A vacuum gauge needs its 1.5 mm molybdenum anode pin carried through the end of an earthed chamber, gas-tight and on the axis. Heights run from the face that the seal presses on, towards the air.

Requirements:
- 3.3 kV between pin and surrounding metal, with at least 10 mm of surface path on the air side.
- Seal: an O-ring, 10.82 × 1.78 mm, bears on the face at height 0.
- Surroundings: a 15.2 mm bore, in chamber and cover.
- The cover bears down at height 7 mm, outside a 12 mm hole. This distance sets the seal's squeeze, so it must hold to 0.02 mm.
- An insulating sleeve of 8 mm bore comes down from the air side to height 8 mm and should overlap this part.
- Metal sputtered from the vacuum side must not coat the whole surface up to the pin. It comes up a 9 mm hole round the pin, 11 mm long, that ends just below height 0.
- 9 bar from the vacuum side; bake-out at 150 °C.

Alumina insulates, stands the bake and can be brazed to the pin once its bore is metallised. It is pressed and fired, then ground where it seals, where it centres and where the cover bears: as fired, the 7 mm could be out by 1%, or 0.07 mm.

The disc is 15.1 mm across and 7 mm thick. A 7 mm nose rises another 3 mm and enters the sleeve by 2 mm. A well in the nose, 4 mm wide and 4.5 mm deep, lengthens the surface path and takes the braze's filler ring. From the pin the path crosses the well's floor, climbs out, comes down the nose and runs to the cover's hole: about 12 mm.

Underneath, a recess 6 mm wide and 2 mm deep lengthens the surface path on the vacuum side. Alone it keeps no sputtered metal from the pin: it opens towards the metal, so all 2.25 mm of floor beside the pin lies in view, and its wall is coated too, only more slowly. The pin's designer is therefore asked for a molybdenum disc on the pin, 5 mm across and 0.2 mm thick, its upper face 1 mm below the recess's mouth. It is brazed on in the same firing as this part and has no slits, which would let metal through. No pin may be brazed in without it. The most slanting line past its edge starts at the lower rim of the 9 mm hole: it comes in 2 mm over the 10 mm up to the disc, so 0.6 mm more over the last 3 mm, and meets the floor 1.9 mm from the axis. The 1 mm of floor nearest the pin thus stays bare, and the disc stays 2 mm clear of the hole's wall.

Well and recess leave 3.5 mm of bore for the braze, chamfered at the well. At 1.6 mm it gives the filler a 0.05 mm gap all round. The floors' corners are rounded 0.5 mm. No feature is undercut, so the press can form all of them along the axis.

CAD program (build123d, mm):

```python
"""Insulator."""

from build123d import *

EDGE = 0.3  # broken edges
SEAT_D = 15.2
CERAMIC_D, CERAMIC_H, CERAMIC_BORE = SEAT_D - 0.1, 7, 1.6
NOSE_D, NOSE_H, WELL_D, WELL_H, SHADE_D, SHADE_H = 7, 3, 4, 4.5, 6, 2  # lengthen the creepage paths; the well takes the braze's filler ring
ROOT_R = 0.5
UP = (Align.CENTER, Align.CENTER, Align.MIN)


def rims(builder, *places):
    """The circular edges at the given (diameter, height)."""
    return [e for e in builder.edges().filter_by(GeomType.CIRCLE) for d, z in places if abs(2 * e.radius - d) + abs(e.arc_center.Z - z) < 0.01]


top = CERAMIC_H + NOSE_H
with BuildPart() as insulator:
    Cylinder(CERAMIC_D / 2, CERAMIC_H, align=UP)
    Cylinder(NOSE_D / 2, top, align=UP)
    Cylinder(SHADE_D / 2, SHADE_H, align=UP, mode=Mode.SUBTRACT)  # its floor needs the shade of a disc on the pin
    with Locations((0, 0, top)):
        CounterBoreHole(CERAMIC_BORE / 2, WELL_D / 2, WELL_H)
    chamfer(rims(insulator, (CERAMIC_D, 0), (CERAMIC_D, CERAMIC_H), (NOSE_D, top), (CERAMIC_BORE, top - WELL_H)), EDGE)
    fillet(rims(insulator, (SHADE_D, SHADE_H), (WELL_D, top - WELL_H)), ROOT_R)

result = insulator.part
```
